A folding razor's pivot pin, 2.4 mm thick with a domed head 3.2 mm across at each end, squeezes the joint with a lasting 130 N. Between each head and the brass side plate of the handle lies a plastic cover, up to 2.5 mm high round the pivot, which would creep under that load, so a part is needed that carries the squeeze from the head to the plate past the cover; the cover's hole will be made to suit it. It shows in the finished handle, is touched by wet, soapy fingers, and 400 are needed a year.

The squeeze must run through metal, so this is a short sleeve that stands on the plate. I turn it from nickel silver bar, which stays bright in the wet without plating.

It is 2.6 mm tall, which brings the pin's head just above the 2.5 mm cover, where a hammer can reach it. The bore is 2.5 mm for the 2.4 mm pin. An outside diameter of 4.4 mm leaves 10.3 mm² on the plate, which 130 N loads to 13 MPa.

The outer top edge is rounded by 0.4 mm for the fingers. That leaves a flat 3.6 mm across, enough to seat the whole 3.2 mm head. The bottom stays flat and square, so the load spreads evenly.

CAD program (FreeCAD, mm):

```python
"""Collar."""

import FreeCAD as App
import Part
from FreeCAD import Vector

PIVOT_HOLE_D = 2.5
COLLAR_D, COLLAR_R = 4.4, 0.4
COLLAR_T = 2.6

collar = Part.makeCylinder(COLLAR_D / 2, COLLAR_T)
top_edges = [
    e for e in collar.Edges
    if abs(e.BoundBox.ZMin - COLLAR_T) < 1e-4 and abs(e.BoundBox.ZMax - COLLAR_T) < 1e-4
]
collar = collar.makeFillet(COLLAR_R, top_edges)

hole = Part.makeCylinder(PIVOT_HOLE_D / 2, COLLAR_T + 2, Vector(0, 0, -1))
result = collar.cut(hole)

Part.show(result)
```
